The rear of a gripper's cylinder needs closing against 0.6 MPa. The closure is held by a retaining ring, and service staff must be able to take it out. Distances run forward from the ring's inner face.

The ring's groove in the housing ends at 0.15 mm. The housing is 17 mm in diameter from there to 0.9 mm, narrows by a 15° cone to 16.5 mm at 1.8 mm, and stays 16.5 until 5.3 mm. The piston comes back to 5.8 mm and must never be touched. Air enters through a 1.2 mm hole in the side wall, centred at 4.5 mm, and has to reach the piston. The seal is a 14 x 1.5 mm O-ring. The closure must not slide forward out of place when there is no pressure. Quantity: 2,000 a year.

Pressure pushes this cap on to its ring with 0.6 x 214 mm² = 128 N, so aluminium is ample. I turn it from 6061-T6 and hard anodise it. Staff must vent the cylinder before they take the ring out. Low-pressure air from the side hole then pushes the cap off, into a cloth held over the opening: even 0.1 MPa puts 21 N behind it.

It is 4.7 mm long, which leaves 1.1 mm to the piston. A 16.9 mm flange steps down through a 15° cone to a 16.4 mm land. That cone meets the housing's own and stops the cap after less than 0.3 mm of forward movement. The O-ring groove has a 14 mm floor, so the 1.5 mm cord is squeezed into 1.25 mm.

The nose is only 15 mm across, which leaves 0.75 mm all round for air from the side hole. The front is hollowed 9.5 mm wide and 3.5 deep. Even a plain disc of the remaining 1.2 mm, carried at its rim, would see only about 35 MPa.

CAD program (FreeCAD, mm):

```python
"""Cap."""

from math import radians, tan

import FreeCAD as App
import Part
from FreeCAD import Vector

BREAK = 0.3  # chamfer at the hollow's mouth
RECESS_D = 17
CAP_SEAT_D = 16.5
BORE_LEAD = 15  # degrees from the axis: the housing's cone and the cap's
PISTON_RIM_D = 15
HOLLOW_D = 9.5
CAP_D, CAP_LEN, CAP_HOLLOW = RECESS_D - 0.1, 4.7, 3.5
CAP_FLANGE = 0.8  # short enough that the cap, pushed home on its cone, clears the retaining ring's groove
CAP_LAND_D, CAP_LAND_Z = CAP_SEAT_D - 0.1, 4.2
CAP_GROOVE_D, CAP_GROOVE_Z, CAP_GROOVE_W = 14, 1.8, 1.9
LEAD = 0.15  # chamfer on outside edges


def turned(*corners):
    """A turned piece from its outline, as (diameter, z)."""
    points = [Vector(d / 2, 0, z) for d, z in corners]
    section = Part.Face(Part.makePolygon(points + points[:1]))
    return section.revolve(Vector(0, 0, 0), Vector(0, 0, 1), 360)


def bored(d, depth, lead=BREAK):
    """A flat-bottomed bore along -z, with a lead-in."""
    return turned((0, 0), (d + 2 * lead, 0), (d, -lead), (d, -depth), (0, -depth))


def lead_cone(wide, narrow, start):
    """Both ends of a lead-in for the seals, as (diameter, place along the bore)."""
    return [(wide, start), (narrow, start + (wide - narrow) / 2 / tan(radians(BORE_LEAD)))]


def groove(d, z, width):
    """An outside groove down to d."""
    return turned((d, z), (2 * RECESS_D, z), (2 * RECESS_D, z + width), (d, z + width))


def cap_outline():
    """From the nose back to the outer face, without the groove; the cone stops on that of the body."""
    return [(PISTON_RIM_D - 2 * LEAD, CAP_LEN), (PISTON_RIM_D, CAP_LEN - LEAD), (PISTON_RIM_D, CAP_LAND_Z), (CAP_LAND_D - 2 * LEAD, CAP_LAND_Z), (CAP_LAND_D, CAP_LAND_Z - LEAD),
            *lead_cone(CAP_D, CAP_LAND_D, CAP_FLANGE)[::-1], (CAP_D, LEAD), (CAP_D - 2 * LEAD, 0)]


cap = turned((0, CAP_LEN), *cap_outline(), (0, 0))
cap = cap.cut(groove(CAP_GROOVE_D, CAP_GROOVE_Z, CAP_GROOVE_W))
cap = cap.cut(bored(HOLLOW_D, CAP_HOLLOW).translated(Vector(0, 0, CAP_LEN)))

result = cap
Part.show(result)
```
